This arm is the fixed half of an oven door's hinge. The door turns on it, and the cook can lift door and arm off together.

Positions are from the door's pivot, rearwards and up.

- Pivot pin: 7.8 mm, turning in the arm.
- Link pin: 11 back, 12 up; its 6 mm end is fixed in the arm. The link pulls on it with up to 2.7 kN.
- Receiver on the oven: a 2 mm steel plate with its front face 27 back. Its slot is 9 wide and 15 high, with the sill 41 up. A 2 mm catch shares the slot's width.
- The plate also offers a flat face below the slot.
- The arm must stay in by itself, and come out when lifted no more than 5 mm.
- Moment to carry: 33 N m, with 100 N on the open door's edge.
- It works beside a hot oven. Two per oven, 200,000 a year.

33 N m has to pass into a thin plate without screws. I let the arm hook behind the slot's sill and press its heel on the plate's face lower down. The two contacts are about 34 mm apart, so each takes about 0.96 kN.

The arm is a flat blank of 3 mm S355, pierced, blanked and zinc plated; 3 mm leaves room for the catch in the slot. The neck through the slot is 10 mm high. The hook pulls 7.25 mm below its middle, which gives about 140 MPa of bending and 32 of tension, half of what the steel yields at.

The hook drops 4.5 mm behind the sill. Neck and lift together need 14.5 of the slot's 15 mm. Outer corners are rounded by 1.5 mm, but the corner that seats on the sill stays sharp so that the hook lies fully home. The pivot hole is 8 mm, for 0.2 of play.

CAD program (FreeCAD, mm):

```python
"""Hinge arm."""

import math

import FreeCAD as App
import Part
from FreeCAD import Vector

STOUT = 1
PIVOT_Y = -26
RIVET_HOLE = 8
TENON_HOLE = 6.1
LINK_PIN = (11, 12)
ARM_T = 3
NOSE = 7
NECK_UP = 41
NECK_H = 10
HOOK_DEPTH = 4.5
RECEIVER_T = 2

face = STOUT - PIVOT_Y
hook, tip, top = face + RECEIVER_T, NECK_UP - HOOK_DEPTH, NECK_UP + NECK_H
inner_corner = Vector(hook, NECK_UP, ARM_T / 2)

outline = Part.makePolygon([Vector(x, y, 0) for x, y in [
    (0, -NOSE), (face, 1), (face, 9), (face - 2.5, 14),
    (face - 2.5, NECK_UP), (hook, NECK_UP), (hook, tip), (hook + 8, tip),
    (hook + 8, top), (face - 7, top), (-NOSE, 6), (-NOSE, 0),
]])
nose = Part.Arc(
    Vector(-NOSE, 0, 0),
    Vector(-NOSE * math.sqrt(0.5), -NOSE * math.sqrt(0.5), 0),
    Vector(0, -NOSE, 0),
).toShape()
arm = Part.Face(Part.Wire(outline.Edges + [nose])).extrude(Vector(0, 0, ARM_T))

corners = [
    e for e in arm.Edges
    if abs(e.tangentAt(e.FirstParameter).z) > 0.99
    and e.CenterOfMass.y > 0.5
    and (e.CenterOfMass - inner_corner).Length > 0.1
]
arm = arm.makeFillet(ARM_T / 2, corners)

arm = arm.cut(Part.makeCylinder(RIVET_HOLE / 2, ARM_T + 2, Vector(0, 0, -1)))
arm = arm.cut(Part.makeCylinder(TENON_HOLE / 2, ARM_T + 2, Vector(*LINK_PIN, -1)))

result = arm
Part.show(result)
```
